A proximity switch tells a welding positioner where home is. It needs a mount on the back of a steel wall inside the headstock, and a fitter has to be able to shift it sideways by at least 1.5 mm each way to set the home point.

Coordinates are radial and sideways from the turning axis. The switch is M12 x 1 and weighs 28 g. It stands square to the wall at (125, 0), through a 22 mm hole in it, and is held by two thin nuts, 15 mm across flats. The wall has two M4 threads at (146, 10) and (146, -10). A reducer flange fills everything inside 111 mm radius. At (121.3, -30.2) a pin with an 18 mm knob is pushed in and pulled out by hand. The place is closed and dry but vibrates a little. Quantity is 60 a year.

With only a 28 g switch to hold, a flat plate is enough: 3.04 mm S235, laser-cut and zinc-plated, with no bends.

It lies on the wall from 113 to 154 mm radius, which leaves 2 mm to the reducer's flange. The 12.2 mm hole takes the switch. Its nuts clamp the plate from both sides, so the sensing gap is set along the thread, and the front nut has room in the wall's 22 mm hole.

The two M4 holes are slots, 8 x 4.5 mm, that run sideways. On 4 mm screws they give about 1.75 mm each way, or more, for setting home. The plate is 38 mm wide, so its edge is 2.2 mm from the pin's knob and still clears it after a 1.75 mm shift.

The part in OpenSCAD (millimetres):

```openscad
// Switch bracket.

$fn = 96;

PLATE_3 = 3.04;
CLEARANCE_4 = 4.5;
HOME_R = 125;
SWITCH_HOLE = 12.2;
BRACKET_FROM = 113;
BRACKET_TO = 154;
BRACKET_W = 38;
BRACKET_R = 5;
BRACKET_SCREWS = [[146, -10], [146, 10]];
BRACKET_SLOT = 8;

module rounded_rectangle(length, width, r) {
    offset(r = r)
        square([length - 2 * r, width - 2 * r], center = true);
}

// Slot along y, length measured over the round ends
module slot(length, width) {
    hull()
        for (side = [-1, 1])
            translate([0, side * (length - width) / 2])
                circle(d = width);
}

module bracket() {
    linear_extrude(height = PLATE_3)
        difference() {
            translate([(BRACKET_FROM + BRACKET_TO) / 2, 0])
                rounded_rectangle(BRACKET_TO - BRACKET_FROM, BRACKET_W, BRACKET_R);
            translate([HOME_R, 0])
                circle(d = SWITCH_HOLE);
            for (p = BRACKET_SCREWS)
                translate(p)
                    slot(BRACKET_SLOT, CLEARANCE_4);
        }
}

bracket();
```
